- Closes a spare threaded hole in the wrist of a palletising arm until a user wants to fix a bracket there.
- The hole: M6, threaded 12 mm deep from the face, in cast aluminium, with a 90° countersink 13.6 mm across at the face.
- Nothing may stand over the face, because cartons and cables pass close by.
- No load but vibration. Dusty indoor air.
- The user removes it with an ordinary hand tool.
- Two on each arm, 240 a year.

This is a plug that happens to be a screw, so a standard countersunk one does it: M6 x 10, cold headed in steel and zinc plated.

The 90° head measures 13.4 mm across and drops just under the face of its 13.6 mm seat. Below the head 6.3 mm of thread remain, about one diameter, which is plenty for a part without load. The tip ends 2 mm before the thread does, so the head always seats first and closes the hole.

A 4 mm hexagon socket, 2.2 mm deep, takes a common key. A slot would be easier to damage in a screw that may sit untouched for years.

The part in CadQuery (millimetres):

```python
"""Ear screw."""

import math

import cadquery as cq

EAR_SCREW = (6, 10)


def socket_headed(points, key, top, deep):
    screw = cq.Workplane("XZ").polyline(points).close().revolve(360, (0, 0, 0), (0, 1, 0))
    socket = (
        cq.Workplane("XY", origin=(0, 0, top))
        .polygon(6, key / math.cos(math.pi / 6))
        .extrude(-deep)
    )
    return screw.cut(socket)


def shank(size, length):
    return [(0, -length), (0.45 * size, -length), (size / 2, 0.05 * size - length)]


def make_sunk_screw(size, length):
    return socket_headed([*shank(size, length), (size / 2, -0.62 * size), (1.12 * size, 0), (0, 0)], size * 2 / 3, 0, 0.36 * size)


result = make_sunk_screw(*EAR_SCREW)
```
